- Holds a limit switch under a crank disc, whose 1.5 mm deep notch tells the switch that a spring is charged.
- Datums: the outer face of a chassis plate (depth), and the disc's axis (height, counted down; sideways).
- Plate: two M4 threads, 10 mm either side, 93.5 mm down. Its lower edge is 98 mm down.
- Switch: 50 mm wide, mounting face at depth 23.5, two 3.2 mm holes 20 mm either side, 50.5 mm down. It is screwed on from outside with M3. The button's tip belongs 36.5 mm down and needs fine setting in height.
- In the way: a gear wheel, 76.5 mm in radius, at depth 7 to 19; the disc's rim, 38 mm down.
- Load: the button's few newtons.
- Inside a box, −40 to 40 °C; 1,200 a year.

The gear wheel stands between the plate and the switch, so the bracket has to pass below it. A Z does that with two bends: a foot on the plate, a step about 2 mm under the wheel's rim, and a leaf that rises behind the wheel with 1.5 mm to spare. The leaf stops 44.5 mm below the axis, clear of the disc.

The notch is only 1.5 mm deep, so height matters. The foot has two upright slots, 4.5 mm wide and 6 mm long, that let the bracket move 1 mm up or down before its M4 screws are tightened. Fully raised, the bend below the leaf still clears the wheel's edge by 0.5 mm.

The sheet is 3 mm mild steel, zinc plated. The button's load would allow less, but the M3 threads are cut straight into the leaf, and 3 mm gives them six turns with no loose nuts behind a gear. The width is the switch's own 50 mm. Laser and press brake need no special tool.

The part in build123d (millimetres):

```python
"""Switch bracket. Reaches round the gear wheel, and holds the limit switch under the crank disc; the slots set the switch's travel.
The disc's axis lies at x = 0, z = 152, and the plate's outer face at y = 39; depth counts along +y, and z points up."""

import math
from build123d import *

def polar(radius, angle, about=(0, 0)):
    return (about[0] + radius * math.cos(math.radians(angle)), about[1] + radius * math.sin(math.radians(angle)))


def heading(a, b):
    return math.degrees(math.atan2(b[1] - a[1], b[0] - a[0]))


CLEARANCE = {3: 3.4, 4: 4.5, 5: 5.5, 6: 6.6, 8: 9, 10: 11}  # holes for screws
CAM = (-119, 152)
PLATE_T = 4
PLATE_IN = 35
PLATE_Z = 54
PLATE_OUT = PLATE_IN + PLATE_T
SMALL_THREAD = 4
DISC_D = 76
DISC_NOTCH = 1.5
SWITCH = (CAM[0], CAM[1] - DISC_D / 2 + DISC_NOTCH)  # tip of the limit switch's button
SWITCH_Y = 62.5
SWITCH_THREAD = 3
SWITCH_SCREWS = [(-20, -14), (20, -14)]
SWITCH_W = 50
SWITCH_BRACKET_T, SWITCH_BRACKET_Z, SWITCH_SETTING, SWITCH_FEET = 3, 51, 1.5, [(CAM[0] + side * 10, 58.5) for side in (-1, 1)]


def corners_of(sketch, points):
    return [vertex for vertex in sketch.vertices() if any(math.dist((vertex.X, vertex.Y), point) < 0.001 for point in points)]


def outline(*corners, plane=Plane.XY):
    """A face through the corners; a third number rounds that corner."""
    with BuildSketch(plane) as sketch:
        Polygon(*[corner[:2] for corner in corners], align=None)
        for radius in sorted({corner[2] for corner in corners if len(corner) > 2}):
            fillet(corners_of(sketch, [corner[:2] for corner in corners if corner[2:] == (radius,)]), radius)
    return sketch.sketch


def sheet_side(middle, t, side, inside):
    """Corners of the left (side 1) or right (-1) face of a bent sheet, from its middle line and inside radius."""
    ways = [heading(a, b) for a, b in zip(middle, middle[1:])]
    corners = []
    for point, before, after in zip(middle, [ways[0], *ways], [*ways, ways[-1]]):
        turn = (after - before + 180) % 360 - 180
        corner = polar(t / 2 / math.cos(math.radians(turn / 2)), before + turn / 2 + 90 * side, point)
        corners.append((*corner, inside if turn * side > 0 else inside + t) if turn else corner)
    return corners


def folded(middle, t, plane, inside=None):
    """The section of a bent sheet; the inside radius is one thickness unless given."""
    left, right = (sheet_side(middle, t, side, inside or t) for side in (1, -1))
    return outline(*left, *right[::-1], plane=plane)


def about(centre, offsets):
    return [(centre[0] + x, centre[1] + z) for x, z in offsets]


foot, leaf, step = PLATE_OUT + SWITCH_BRACKET_T / 2, SWITCH_Y - SWITCH_BRACKET_T / 2, PLATE_Z + 18
with BuildPart() as bracket:
    extrude(folded([(foot, SWITCH_BRACKET_Z), (foot, step), (leaf, step), (leaf, SWITCH[1] - 8)], SWITCH_BRACKET_T, Plane.YZ), SWITCH_W / 2, both=True)
    with BuildSketch(Plane.XZ):
        with Locations(*[(x - CAM[0], z) for x, z in SWITCH_FEET]):
            SlotCenterToCenter(SWITCH_SETTING, CLEARANCE[SMALL_THREAD], rotation=90)
        with Locations(*about((0, SWITCH[1]), SWITCH_SCREWS)):
            Circle(SWITCH_THREAD / 2)
    extrude(amount=-SWITCH_Y, mode=Mode.SUBTRACT)

result = bracket.part
```
